Inside the base of a robot arm, one bracket holds the encoder back-up cells and their board on its front, and the clamped cable harness on its back. Needed: 800 a year.

Positions are (across from the middle, height above the base's underside), in mm.
- Floor plate: top at height 4.5, with two 4.5 holes at ±22 across, 14 in front of the harness plane. M4 screws come from below; nothing can be held from above.
- Cell block: 70 wide, from height 30 to 55, with M3 threads in its back at (±17, 50).
- Board: 52 x 46, centred on (-8, 94), M3 fixings at ±22 and ±19 from its centre, at least 5 of air behind it.
- Harness clamp, with its own M4 nuts: (29, 66) and (29, 122).
- Front items are reached through a window 88 wide, from height 30 to 142.
- A tug of 20 N on the harness at height 94 must not bend it. Dry indoor air.

Everything hangs on one upright plane and stands on one level plane, so a single L of sheet does the job: 2 mm DC01 steel, laser-cut, bent once with a 2 mm inner radius, and zinc plated. The upright is 72 wide and reaches height 133, 11 mm above the centre of the top clamp hole.

The foot is 22 deep. Its two 5.4 holes take clinch nuts, because the floor screws come from below and nobody can hold a loose nut. They sit 8 mm from the front edge, well clear of the bend. Four 4.2 holes take clinched standoffs, 8 long from the back face, so the board has 6 mm of air behind it. Plain holes of 3.4 and 4.5 pass the screws of cell block and clamp.

A 20 N tug at height 94 gives about 20 × 88 = 1,760 N mm at the bend, and as much at the foot's two holes, where 61 mm of width is left. Over 61 × 2² / 6 = 41 mm³ that is 43 MPa, well below yield.

The part in build123d (millimetres):

```python
"""Battery bracket. Carries the cells and their board on one face and the harness on the other; x runs across, y up from the base's underside, and z = 0 on the harness's side."""

import math
from build123d import *

CLEARANCE = {2.5: 2.9, 3: 3.4, 4: 4.5, 5: 5.5, 6: 6.6}


def turned(spots, angle, centre=(0, 0)):
    """Spots turned about the origin, then moved to centre."""
    c, s = math.cos(math.radians(angle)), math.sin(math.radians(angle))
    return [(centre[0] + a * c - b * s, centre[1] + a * s + b * c, *rest) for a, b, *rest in spots]


def both(*spots):
    """Each spot and its mirror image in the first coordinate."""
    return [(side * a, b) for a, b in spots for side in (1, -1)]


FLOOR_RECESS = 4.5
CLAMP_SPAN = 56
CLAMP_HOLES = both((CLAMP_SPAN / 2, 0))
CLINCH_HOLE = 5.4  # for self-clinching M4 nuts


def point(axis, level, a=0, b=0):
    return Vector({"X": (level, a, b), "Y": (a, level, b), "Z": (a, b, level)}[axis[-1]])


def outward(way):
    return point(way, -1 if way[0] == "-" else 1)


def on(way, level, spot=(0, 0)):
    """The plane at that level and spot which looks along way, such as "-X"."""
    return Plane(point(way, level, *spot), x_dir=point(way, 0, 1, 0), z_dir=outward(way))


BRACKET_X, BRACKET_HALF, BRACKET_TOP, BRACKET_SHEET, BRACKET_FOOT = 46, 36, 133, 2, 68
BRACKET_SCREWS = [(60, -22), (60, 22)]
BASE_CLAMP = (29, 94)  # (x, y) on the bracket
BASE_CLAMP_SCREWS = turned(CLAMP_HOLES, 90, BASE_CLAMP)
HOLDER_SCREWS = both((17, 50))
BOARD_CENTRE = (-8, 94)
BOARD_HOLES, STANDOFF_HOLE = both((22, 19), (22, -19)), 4.2


def folded(corners, width):
    """A strip whose section has the corners (x, z, radius), reaching width / 2 to each side of y = 0."""
    with BuildPart() as strip:
        with BuildSketch(Plane.XZ) as edge_on:
            with BuildLine():
                Polyline([corner[:2] for corner in corners], close=True)
            make_face()
            for x, z, radius in corners:
                if radius:
                    fillet(edge_on.vertices().sort_by_distance((x, z, 0))[0], radius)
        extrude(amount=width / 2, both=True)
    return strip.part


t, foot = BRACKET_SHEET, BRACKET_FOOT - BRACKET_X
section = [(FLOOR_RECESS, 0, 2 * t), (BRACKET_TOP, 0, 0), (BRACKET_TOP, t, 0), (FLOOR_RECESS + t, t, t), (FLOOR_RECESS + t, foot, 0), (FLOOR_RECESS, foot, 0)]
with BuildPart() as bracket:
    add(folded(section, 2 * BRACKET_HALF), rotation=(0, 0, 90))
    with Locations(*HOLDER_SCREWS):
        Hole(CLEARANCE[3] / 2)
    with Locations(*turned(BOARD_HOLES, 0, BOARD_CENTRE)):
        Hole(STANDOFF_HOLE / 2)
    with Locations(*(on("+Y", FLOOR_RECESS + t, (y, x - BRACKET_X)) for x, y in BRACKET_SCREWS)):
        Hole(CLINCH_HOLE / 2, t + 1)
    with Locations(*BASE_CLAMP_SCREWS):
        Hole(CLEARANCE[4] / 2)

result = bracket.part
```
